A prosthetic thumb swings 90° on this leaf, which is fixed to an upright plate. Datum: the hinge axis at the middle knuckle, 8.9 mm ahead of the plate; y across, z up, mm. The 3 mm hinge pin is fixed in the thumb's block. The block has a barrel of 3.5 mm radius with slots 4.5 mm high at z -9.6, 0 and 9.6. M3 screws come through the plate at y 8 and 19.5, z -8.5 and 10. A 3 mm steel lock plate at z -15 doesn't turn and must be held against the upright plate by its toe, which is 3.2 mm thick and reaches y 19.6; the rest of it passes forward between y -3.5 and 13.6. The thumb carries 30 N, 101 mm from the axis, from above or from the side. Twenty leaves a year.

A load from above tries to tear off the top knuckle: 30 × 101 / 19.2 = 158 N. Beside the pin hole each knuckle has 2 × 2 mm of wall over 4.2 mm of height, so the stress is about 9.5 MPa. PETG bears that along its layers but poorly across them. The leaf is therefore printed solid and on edge.

The body is 35 × 36.5 mm and 5.4 mm thick, with its front edges rounded to 3 mm. A trough of 3.7 mm radius clears the block's barrel by 0.2 mm. The three knuckles are reamed in line to 3.05 mm, because the pin turns in them.

A 3.2 mm slot lets the lock plate through from behind. A recess beside it traps the toe against the upright plate, so the lock needs no screw of its own. Nuts sit in hexagonal pockets in the front, over 2.4 mm of plastic.

The model, in FreeCAD:

```python
"""Hinge leaf."""

import math

import FreeCAD as App
import Part
from FreeCAD import Vector

GAP = 0.2  # between printed faces that slide
M3_HOLE = 3.4
NUT_POCKET = 5.6
PIN_D = 3  # the hinge pin
PIN_PLAY = 0.05
LEAD = 0.4  # lead-in and edge chamfers
SHEET = 3
HINGE_AT = (8.9, -10.5, -32)
HINGE_R = 3.5
HINGE_PITCH = 9.6
HINGE_H = 4.2
LOCK_Z = -15
LOCK_R, LOCK_TOE = 13.6, (3.2, 6)  # the notched plate, and its toe behind the leaf
LEAF_Y, LEAF_Z, LEAF_R, LEAF_EDGE = (-9.5, 25.5), (-20.5, 16), 5, 3
LEAF_SCREWS = [(y, z) for y in (8, 19.5) for z in (-8.5, 10)]
LEAF_NUT_X = 2.4
BLOCK_TOP = 22.3


def box(xs, ys, zs):
    """A box between three spans."""
    return Part.makeBox(xs[1] - xs[0], ys[1] - ys[0], zs[1] - zs[0], Vector(xs[0], ys[0], zs[0]))


def drilled(points, direction, d, depth):
    """Cutters for holes that go in from the points along the direction, with a conical mouth."""
    r = d / 2
    cutters = []
    for p in points:
        mouth = Part.makeCone(r + LEAD, r, LEAD, p, direction)
        hole = Part.makeCylinder(r, depth - LEAD, p + direction * LEAD, direction)
        cutters.append(mouth.fuse(hole))
    return cutters


def nut_pockets(x, points, depth):
    """Cutters for M3 nut pockets that go in behind the plane at x."""
    r = NUT_POCKET / 2 / math.cos(math.radians(30))
    cutters = []
    for y, z in points:
        corners = [
            Vector(x, y + r * math.cos(math.radians(a)), z + r * math.sin(math.radians(a)))
            for a in range(0, 360, 60)
        ]
        outline = Part.makePolygon(corners + corners[:1])
        cutters.append(Part.Face(outline).extrude(Vector(-depth, 0, 0)))
    return cutters


KNUCKLE_LEVELS = (-HINGE_PITCH, 0, HINGE_PITCH)

leaf = box((-HINGE_AT[0], -HINGE_R), LEAF_Y, LEAF_Z)
corner_edges = [e for e in leaf.Edges if abs(e.Vertexes[0].X - e.Vertexes[1].X) > 1]
leaf = leaf.makeFillet(LEAF_R, corner_edges)
front_edges = [e for e in leaf.Edges if e.CenterOfMass.x > -HINGE_R - 0.01]
leaf = leaf.makeFillet(LEAF_EDGE, front_edges)

# the block's knuckles turn here
turn_h = 2 * BLOCK_TOP + 2
leaf = leaf.cut(Part.makeCylinder(HINGE_R + GAP, turn_h, Vector(0, 0, -turn_h / 2)))

knuckles = []
for level in KNUCKLE_LEVELS:
    z = level - HINGE_H / 2
    a = Vector(1 - HINGE_AT[0], -HINGE_R, z)
    b = Vector(0, -HINGE_R, z)
    c = Vector(0, HINGE_R, z)
    d = Vector(1 - HINGE_AT[0], HINGE_R, z)
    outline = Part.Wire([
        Part.LineSegment(a, b).toShape(),
        Part.Arc(b, Vector(HINGE_R, 0, z), c).toShape(),
        Part.LineSegment(c, d).toShape(),
        Part.LineSegment(d, a).toShape(),
    ])
    knuckles.append(Part.Face(outline).extrude(Vector(0, 0, HINGE_H)))
leaf = leaf.multiFuse(knuckles).removeSplitter()

# the lock plate goes through from behind, and its toe is clamped here
slot_z = (LOCK_Z - SHEET / 2 - GAP / 2, LOCK_Z + SHEET / 2 + GAP / 2)
slot = box((-HINGE_AT[0], 0), (-HINGE_R, LOCK_R + GAP / 2), slot_z)
toe = box((-HINGE_AT[0], LOCK_TOE[0] - HINGE_AT[0]), (0, LOCK_R + LOCK_TOE[1] + GAP), slot_z)
leaf = leaf.cut(slot.fuse(toe).removeSplitter())

pin_top = Vector(0, 0, HINGE_PITCH + HINGE_H / 2)
screw_points = [Vector(-HINGE_AT[0], y, z) for y, z in LEAF_SCREWS]
cutters = drilled([pin_top], Vector(0, 0, -1), PIN_D + PIN_PLAY, 2 * HINGE_PITCH + HINGE_H)
cutters += nut_pockets(-HINGE_R, LEAF_SCREWS, HINGE_AT[0] - HINGE_R - LEAF_NUT_X)
cutters += drilled(screw_points, Vector(1, 0, 0), M3_HOLE, LEAF_NUT_X)
for cutter in cutters:
    leaf = leaf.cut(cutter)

result = leaf.removeSplitter()
Part.show(result)
```
